This cap closes the output end of a 28 mm stepper. Depths are from its mounting face, inwards.
- Host: a 22 mm bore in a 5 mm plate locates the motor. Four M2.5 screws on a 23 mm square enter 3.7 mm.
- Stator: 28 mm square, its face at 8.5 mm, with a 16.2 mm bore. Four M2.5 screws on the same square come through it and enter the cap by 2.8 mm.
- Windings and insulator stand 4.4 mm out of the stator, between octagons 17.9 and 24.9 mm across flats.
- Bearing: 13 mm across, 4 mm wide, front face at 3.75 mm, free to slide.
- A ring with an M14 x 0.5 thread closes up that bearing from the front. It lies from 3.5 mm deep to 1.5 mm in front of the face, and takes 35 N. Its inner 1.5 mm is a plain nose 12.8 mm across, which presses on the bearing through a wave washer.
- The air gap is 0.07 mm, so bearing and stator bore must be closely concentric.
- 1,500 a year.

Three diameters have to agree: the pilot, the bearing bore and the spigot in the stator. The cap is milled from square 6061 bar, and a disc cutter cuts the pilot from behind, so that it runs true to the bearing.

The spigot is 16.18 mm across and 0.6 mm long. It centres the cap in the 16.2 mm bore and keeps the air gap even. It is the end of a tube round the 13 mm bearing bore, with walls 1.6 mm thick.

Round the tube, an octagonal room 25.4 mm across flats and 5.5 mm deep clears the windings. It leaves a 3 mm front wall.

The pilot is 21.98 mm across and 2 mm high. It also gives length for the M14 x 0.5 hole, 5.3 mm deep from the pilot's face.

Four M2.5 holes are tapped right through. Tie screws enter from behind and mounting screws from the front, and 2 mm stays free between their tips.

The model, in CadQuery:

```python
"""Front cap."""

import math

import cadquery as cq

LEAD_IN = 0.3
M2_5 = (2.5, 0.45, 2.7, 4.5, 2.5, 2)
M14_FINE = (14, 0.5)  # of the preload ring
BEARING_D = 13
MOTOR_W = 28
CAP_R = 2.5
MOTOR_HOLES = 23
PILOT_D = 21.98
PILOT_H = 2
FRONT_CAP_L = 8.5
CAP_ROOM, CAP_ROOM_R, CAP_ROOM_H = 12.7, 2, 5.5  # octagon round the coils
SPIGOT_D, SPIGOT_H = 16.18, 0.6  # centres the cap in the stator's bore
POLES = 8
RING_HOLE = 5.3


def pattern(x, y):
    return [(i * x, j * y) for i, j in ((1, 1), (-1, 1), (-1, -1), (1, -1))]


MOTOR_CORNERS = pattern(MOTOR_HOLES / 2, MOTOR_HOLES / 2)


def cap_blank(length, bearing_floor):
    """The cap before its pilot and threads: z = 0 is the mounting face; coil room, spigot and bearing bore face the stator."""
    corner_r = CAP_ROOM / math.cos(math.pi / POLES)
    angles = [(2 * i + 1) * math.pi / POLES for i in range(POLES)]
    room = (
        cq.Workplane("XY")
        .workplane(offset=length)
        .polyline([(corner_r * math.cos(a), corner_r * math.sin(a)) for a in angles])
        .close()
        .extrude(-CAP_ROOM_H)
        .edges("|Z")
        .fillet(CAP_ROOM_R)
    )
    cap = cq.Workplane("XY").rect(MOTOR_W, MOTOR_W).extrude(length).edges("|Z").fillet(CAP_R).cut(room)
    room_rim = cap.faces(">Z").val().innerWires()[0]
    cap = cap.newObject(room_rim.Edges()).chamfer(LEAD_IN)

    spigot = cq.Workplane("XY").circle(SPIGOT_D / 2).extrude(length + SPIGOT_H)
    bore = cq.Workplane("XY").workplane(offset=bearing_floor).circle(BEARING_D / 2).extrude(length + SPIGOT_H)
    return cap.union(spigot).cut(bore).faces(">Z").edges().chamfer(LEAD_IN)


blank = cap_blank(FRONT_CAP_L, 0)
pilot = cq.Workplane("XY").circle(PILOT_D / 2).extrude(-PILOT_H)  # NEMA 11 pilot
cap = blank.union(pilot).faces("<Z").edges().chamfer(LEAD_IN)
# tapped for the preload ring
cap = cap.faces("<Z").workplane(origin=(0, 0, 0)).cskHole(M14_FINE[0], M14_FINE[0] + 2 * LEAD_IN, 90, depth=RING_HOLE)
# tapped through, for tie screws from behind and mounting screws from the front
cap = cap.pushPoints(MOTOR_CORNERS).hole(M2_5[0])

result = cap
```
